This cover closes an indoor cabinet's front, carries the control panel and comes off for service. Positions are (x from centre, z above floor), mm.

Cabinet: side plates to x ±354, roof top z 633, floor underside z 60. M6 nuts: x ±341 at z 112, 356, 500.

Panel, lying flat on the cover, six M4: x ±182 at z 155 and 435; (13, 318); (−48, 104).

Passing through: button wells Ø33.5 at (−59, 311.5), (−59, 251.5); bosses Ø6.5 at (−86, 311.5), (−86, 251.5), (114, 114.5); crank tool Ø22 at (141, 114.5); lock cam sweeping radius 21 about (154, 308.5); counter 33 × 20 at (−15.5, 303); discs Ø26 travelling in an arc from (1, 267) to (54, 249), and their pane Ø34 at (29, 261); view through a 14 × 3 slit at (129, 237).

Button pushes reach 50 N. 600 a year.

I make it from 2 mm DC01, laser-cut because the many openings then cost no tooling, and bent on a brake. It is 710 wide and 580 high, so it covers both side plates. Lips 13 deep along the top and bottom stiffen the long edges; the upper one rests on the roof, the lower one passes 3 mm under the floor.

Six Ø6.6 holes take the M6 screws. The panel's M4 screws need threads that 2 mm sheet can't give, so six Ø5.4 holes take clinch nuts.

Each opening clears what passes it: Ø37 for the wells, Ø9 for the bosses, Ø24 for the crank tool and the slit. The lock's hole is Ø44, so the cover goes on over the fitted cam. The counter gets 38 × 25. The discs get one slot, widening from 36 to 44, which also clears their pane. Powder paint finishes it. But paint all over would insulate the cover from the earthed cabinet, and a loose 110 V control wire behind it could then make it live. So I have the paint masked off Ø12 round the top two M6 holes, on the face, and put a toothed lock washer under each of those screws' heads. It bites into the bare steel, and earths the cover through the screw and its nut. Both washers must go back on after service.

The model, in CadQuery:

```python
"""Front cover, seen from the front: x from the centre, y the height above the floor. z = 0 is its face, and its lips point to -z."""

from math import acos, atan2, cos, degrees, radians, sin

import cadquery as cq

O = cq.Vector(0, 0)


def polar(radius, angle, about=O):
    return about + cq.Vector(radius * cos(radians(angle)), radius * sin(radians(angle)))


def heading(a, b):
    return degrees(atan2(b.y - a.y, b.x - a.x))


def corners(x, y, about=O):
    return [about + cq.Vector(i * x, j * y) for j in (-1, 1) for i in (-1, 1)]


CLEAR = {3: 3.4, 4: 4.5, 5: 5.5, 6: 6.6, 8: 9, 10: 11, 12: 13}
CLINCH_NUT = {4: (5.4, 7.9, 2), 6: (8.7, 11, 4)}
COVER_W, COVER_Z, COVER_T, COVER_LIP = 710, (55, 635), 2, 13
COVER_SCREWS = [cq.Vector(x, z) for x in (-341, 341) for z in (112, 356, 500)]  # round the top two the face is left bare, 12 across, for the toothed washers that earth it
COVER_HOLE = 24
PANEL_SCREWS = corners(182, 140, cq.Vector(0, 295)) + [cq.Vector(13, 318), cq.Vector(-48, 104)]
OPEN_AT, CLOSE_AT, SOCKET_AT = cq.Vector(-59, 311.5), cq.Vector(-59, 251.5), cq.Vector(141, 114.5)
BUTTONS, HASPS = (OPEN_AT, CLOSE_AT), (OPEN_AT, CLOSE_AT, SOCKET_AT)
LOCK_AT = cq.Vector(154, 308.5)
FLAG_WINDOW = cq.Vector(29, 261)
COUNTER_AT = cq.Vector(-15.5, 303)
SPRING_WINDOW = cq.Vector(129, 237)
HASP_BOSS = (6.5, 6)
WELL_D = 33
HASP_SCREW_X = -27
HASP_SCREWS = [p + cq.Vector(HASP_SCREW_X, 0) for p in HASPS]
MAIN_AT = cq.Vector(-17, 117)
FLAG_ANGLE = heading(MAIN_AT, FLAG_WINDOW) + 5
FLAG_AT = polar(35, FLAG_ANGLE, MAIN_AT)
FLAG_SWING = 14
FLAG_DISCS = [polar((FLAG_WINDOW - FLAG_AT).Length, heading(FLAG_AT, FLAG_WINDOW) + a, FLAG_AT) for a in (0, FLAG_SWING)]
DISC_D = 26
LOCK_CAM_D, LOCK_THROW = 30, 6
COUNTER_SIZE = (33, 20)


def arm(a, radius_a, b, radius_b):
    """Two round ends and the tangents between them."""
    way, spread = heading(a, b), degrees(acos((radius_a - radius_b) / (b - a).Length))
    left_a, right_a, left_b, right_b = [polar(r, way + s * spread, p) for p, r in ((a, radius_a), (b, radius_b)) for s in (1, -1)]
    return (
        cq.Workplane("XY")
        .moveTo(left_a.x, left_a.y)
        .threePointArc(polar(radius_a, way + 180, a), right_a)
        .lineTo(right_b.x, right_b.y)
        .threePointArc(polar(radius_b, way, b), left_b)
        .close()
    )


t = COVER_T
low, high = COVER_Z

outside = (
    cq.Workplane("XY")
    .box(COVER_W, high - low, COVER_LIP, centered=(True, False, False))
    .edges("|X and >Z")
    .fillet(2 * t)
    .translate((0, low, -COVER_LIP))
)
inside = (
    cq.Workplane("XY")
    .box(COVER_W, high - low - 2 * t, COVER_LIP - t, centered=(True, False, False))
    .edges("|X and >Z")
    .fillet(t)
    .translate((0, low + t, -COVER_LIP))
)

cover = (
    outside.cut(inside)
    .pushPoints(COVER_SCREWS).hole(CLEAR[6])
    .pushPoints(PANEL_SCREWS).hole(CLINCH_NUT[4][0])
    .pushPoints(BUTTONS).hole(WELL_D + 4)
    .pushPoints(HASP_SCREWS).hole(HASP_BOSS[0] + 2.5)
    .pushPoints([SOCKET_AT, SPRING_WINDOW]).hole(COVER_HOLE)
    .pushPoints([LOCK_AT]).hole(LOCK_CAM_D + 2 * LOCK_THROW + 2)
)

counter_window = (
    cq.Workplane("XY")
    .pushPoints([COUNTER_AT])
    .rect(COUNTER_SIZE[0] + 5, COUNTER_SIZE[1] + 5)
    .extrude(-t)
    .edges("|Z")
    .fillet(2)
)
flag_window = arm(
    FLAG_DISCS[1], DISC_D / 2 + 5, FLAG_DISCS[0] * 2 - FLAG_DISCS[1], DISC_D / 2 + 9
).extrude(-t)

result = cover.cut(counter_window).cut(flag_window)
```
